At a robot's hip, the leg's pitch servo is carried between two cradles, one ahead and one behind, which roll together. The datum is where the roll and pitch axes cross.

- Servo: 45 mm from front to back and 65 mm across its two side faces, with its case reaching from 22.5 mm below the pitch axis to 70.5 mm above. Each side face has M4 threads 24 and 62 mm above the axis, 15 mm ahead of it and 15 mm behind. A 32 mm horn turns on each side face, about the pitch axis.
- Each cradle's outer face is 28.5 mm from the pitch axis.
- On the roll axis the rear cradle takes a steel gear, with four M3 screws on a 16 mm circle and two 3 mm dowels 20 mm apart, side by side. The front one takes an axle on the same pattern of four screws, whose heads lie inside.
- A second gear meshes with the first, centred 33 mm from it toward the other leg. Its 26 mm hub ends 28.5 mm behind the pitch axis. The leg rolls 45° outward and 15° inward, and as it goes out, the cradles' tops swing toward the other leg.
- Torque: 22.6 N m at peak, all through the rear cradle.
- Twenty a year, one part for both places.

Gripping a servo by both side faces calls for a U, so the cradle is laser-cut and bent from 3 mm sheet. 5052-H32 takes the 3 mm inside bends without cracking.

The cheeks stand 65 mm apart and start 18 mm above the pitch axis, 2 mm clear of the horn. They reach 7 mm past the screw row. Four M4 screws hold each cradle.

The web lies 3 mm off the servo, which is room for the 1.7 mm heads of the axle's screws. A tongue 28 mm wide runs from the web down over the roll axis.

The 3 mm bends end level with the servo's edges, and just clear them. Bends of 4 mm would end 1 mm past those edges and foul them by √(4² + 1²) − 4 = 0.12 mm, so the cheeks wouldn't lie flat.

Screws alone would leave the roll torque to friction, so the dowels take it: 22.6 / (2 × 0.010) = 1,130 N each. On 3 mm of sheet that is 126 MPa of bearing pressure, below the metal's yield. Their holes are reamed to 2.98 mm for a press fit. The web also has a 28 mm hole above the tongue.

The rear cradle has no running gap to the second gear. From about 9° of outward roll its web sweeps over that gear's hub, and both faces lie 28.5 mm from the pitch axis, so they rub. The gear's designer is asked to face the second gear's hub back by 0.5 mm before the hip is built, and to cut its countersinks as much deeper. The cradle's own face stays at 28.5 mm, where the first gear meets it.

The model, in CadQuery:

```python
"""Roll cradle. Two of these hold the hip pitch servo; the web's origin is on the roll axis, and x points up."""

import cadquery as cq

LARGE_THICK, LARGE_ROWS, LARGE_ACROSS = 65, (24, 62), (-15, 15)
MEDIUM_CIRCLE = 16
CLEAR = {2: 2.4, 2.2: 2.6, 2.9: 3.4, 3: 3.4, 4: 4.5, 4.8: 5.4, 5: 5.5}  # ISO 273
PIN_TIGHT = 2.98
PLATE_T = 3
CRADLE_Y = 28.5  # outside of a cradle's web, from the pitch axis
GEAR_PINS = [(0, y) for y in (-10, 10)]  # dowels that take the torque into the cradle


def bend_radius(t):
    return t if t <= 3 else t + 1  # at 3 mm, the bends end level with the servo's edges


def channel(t, gap, root, height):
    """A U bent from sheet: the web on z = 0, two bends that span root in x, and cheeks that stand gap apart in y."""
    r = bend_radius(t)
    length = root[1] - root[0]
    inside = (
        cq.Workplane("XY", origin=(root[0], 0, t))
        .box(length, gap, height, centered=(False, True, False))
        .edges("|X and <Z")
        .fillet(r)
    )
    return (
        cq.Workplane("XY", origin=(root[0], 0, 0))
        .box(length, gap + 2 * t, height, centered=(False, True, False))
        .edges("|X and <Z")
        .fillet(r + t)
        .cut(inside)
    )


flat, root = LARGE_THICK / 2 - bend_radius(PLATE_T), (LARGE_ROWS[0] - 6, LARGE_ROWS[1] + 6)
row = CRADLE_Y - LARGE_ACROSS[1]

# The part of the web that reaches down to the roll axis
tongue = (
    cq.Workplane("XY")
    .polyline([(root[0], flat - 5), (8, 14), (-14, 14), (-14, -14), (8, -14), (root[0], 5 - flat)])
    .close()
    .extrude(PLATE_T)
    .edges("|Z and (not <X) and (not >X)")
    .fillet(4)
    .edges("|Z and <X")
    .fillet(10)
)

web_top = cq.Workplane("XY", origin=(0, 0, PLATE_T))
cheek_side = cq.Workplane("XZ", origin=(0, -LARGE_THICK / 2 - PLATE_T, 0))

result = (
    channel(PLATE_T, LARGE_THICK, root, row + 7)
    .edges("|Y and >Z")
    .fillet(3)
    .union(tongue)
    .copyWorkplane(web_top)
    .polarArray(MEDIUM_CIRCLE / 2, 45, 360, 4)
    .hole(CLEAR[3])
    .copyWorkplane(web_top)
    .pushPoints(GEAR_PINS)
    .hole(PIN_TIGHT)
    .copyWorkplane(web_top)
    .pushPoints([(sum(root) / 2, 0)])
    .hole(28)
    .copyWorkplane(cheek_side)
    .pushPoints([(x, row) for x in LARGE_ROWS])
    .hole(CLEAR[4])
)
```
